Inside a toy's battery tray, one piece must join the plus pole of an AA cell to the minus end of the cell beside it. The cells lie 14.45 mm apart, with their axes 7.6 mm below the tray's roof. Their ends stand 2.1 mm from the end wall, and can shift 0.3 mm. The plus pole is about 5 mm across. Over each cell the 1.4 mm roof has a slot, 2.94 x 0.2 mm, against the end wall. Ribs on either side leave 22.7 mm across the pair. The current is 0.6 A in use and 1.3 A at the start. Children change the cells often, sliding them in from below, and now and then one leaks. The tray takes two of these, which makes 400,000 a year.

Sliding cells and a 2.1 mm gap call for springy fingers, and the thin slots for strip. I stamp it from 0.15 mm spring steel, nickel plated against corrosion and for a clean contact.

Two 6 mm fingers hang from a common strip 1.8 mm deep, 22.45 mm wide over all, so it passes between the ribs. Each finger, while free, leans 22 degrees off the wall, then bends back 46 degrees. The crown between touches the cell 9.4 mm below the roof, inside the plus pole's span of about 5 to 10 mm. The bent-back end guides a cell coming from below.

The lean gives the fingers spring in hand. At 16 degrees the crown stands 2.13 mm off the wall, so it barely touches a cell, and one that shifts 0.3 mm away leaves a gap of 0.27 mm and stops the toy. At 22 degrees, with a slope of 6.8 mm, the free crown stands 2.9 mm off the wall. A cell presses it back 0.8 mm, and still 0.5 mm, with about 1.3 N, when it has shifted away. The most is 1.1 mm, at about 960 MPa, which strip hardened to 1700 MPa takes. More lean would spoil the way in. The free finger's bent-back end stands 1.73 mm off the wall, just behind a cell that comes in shifted toward it, at 1.8 mm. At 24 degrees it would stand at 2.06 mm, and the plus pole would catch on it.

The common strip has a section of 1.8 x 0.15 mm over 14.45 mm, about 10 milliohm, and drops 13 mV at 1.3 A. Two 3 mm tabs push up through the roof, and small barbs on their edges bite into the slots, so no screw or glue is needed.

The part in CadQuery (millimetres):

```python
"""Bridge contact. X runs down from the underside of the tray's roof, Y from cell to cell, and Z from the strip's back, at the end wall, toward the cells."""

import math
import cadquery as cq

CELL_LONG = 50.3
CELL_PITCH = 14.45
BAY_LONG = 54.6
STRIP, CONTACT_FINGER, CONTACT_TAB, CONTACT_BEND_R = 0.15, 6, 3, 1.2

SIDES = 1, -1
CONTACT_WALL = BAY_LONG / 2 - 0.05  # from the cells' middle to the contacts' backs
CONTACT_ROOT, CONTACT_OUT, CONTACT_BACK, CONTACT_LEAD, CONTACT_TAB_LONG = 1.8, 22, 46, 2.6, 4.4  # flat root; degrees out and back, while free; lengths of the lead-in and the tab
CONTACT_BEND = 2.1
CONTACT_SHOULDER = 1
CONTACT_PRESS = 0.8  # how far a cell presses the crown back
CONTACT_BARB = [(0, 0), (-0.5, 0), (-0.7, 0.15), (-1.5, 0), (-CONTACT_TAB_LONG, 0)]  # a tab's edge: along it, and out from it


def contact_runs():
    """The finger's sloping length, such that its free crown stands in the cell's way by the press."""
    out, r = math.radians(CONTACT_OUT), CONTACT_BEND_R
    crown = CONTACT_WALL - CELL_LONG / 2 + CONTACT_PRESS
    return (crown - STRIP - r * (1 - math.cos(out)) - (r + STRIP) * (1 - math.cos(out))) / math.sin(out)


def contact_tab(y):
    """Corners of a tab, whose barbs bite into the tray's roof."""
    return [(x, y + way * (CONTACT_TAB / 2 + out)) for way in SIDES for x, out in CONTACT_BARB[::way]]


def polar(point, length, angle):
    """The point at a length and an angle in degrees from another."""
    a = math.radians(angle)
    return (point[0] + length * math.cos(a), point[1] + length * math.sin(a))


fingers = [-CELL_PITCH / 2, CELL_PITCH / 2]

# Centres of the bend, the crown and the rounded tip
r, lead = CONTACT_BEND_R, CONTACT_OUT - CONTACT_BACK
bend = (CONTACT_BEND, STRIP + r)
crown = polar(polar(bend, 2 * r + STRIP, CONTACT_OUT - 90), contact_runs(), CONTACT_OUT)
tip = polar(polar(crown, r + STRIP / 2, lead + 90), CONTACT_LEAD, lead)
bend_mid, crown_mid = CONTACT_OUT / 2 - 90, (CONTACT_OUT + lead) / 2 + 90

strip = (
    cq.Workplane("XY")
    .center(0, (fingers[0] + fingers[-1]) / 2)
    .box(
        CONTACT_ROOT,
        fingers[-1] - fingers[0] + CONTACT_FINGER + 2 * CONTACT_SHOULDER,
        STRIP,
        centered=(False, True, False),
    )
)
for y in fingers:
    finger = (
        cq.Workplane("XZ", origin=(0, y + CONTACT_FINGER / 2, 0))
        .moveTo(0, 0)
        .lineTo(CONTACT_BEND, 0)
        .threePointArc(polar(bend, r + STRIP, bend_mid), polar(bend, r + STRIP, CONTACT_OUT - 90))
        .lineTo(*polar(crown, r, CONTACT_OUT + 90))
        .threePointArc(polar(crown, r, crown_mid), polar(crown, r, lead + 90))
        .lineTo(*polar(tip, STRIP / 2, lead - 90))
        .threePointArc(polar(tip, STRIP / 2, lead), polar(tip, STRIP / 2, lead + 90))
        .lineTo(*polar(crown, r + STRIP, lead + 90))
        .threePointArc(polar(crown, r + STRIP, crown_mid), polar(crown, r + STRIP, CONTACT_OUT + 90))
        .lineTo(*polar(bend, r, CONTACT_OUT - 90))
        .threePointArc(polar(bend, r, bend_mid), (CONTACT_BEND, STRIP))
        .lineTo(0, STRIP)
        .close()
        .extrude(CONTACT_FINGER)
    )
    tab = cq.Workplane("XY").polyline(contact_tab(y)).close().extrude(STRIP)
    strip = strip.union(finger).union(tab)

result = strip
```
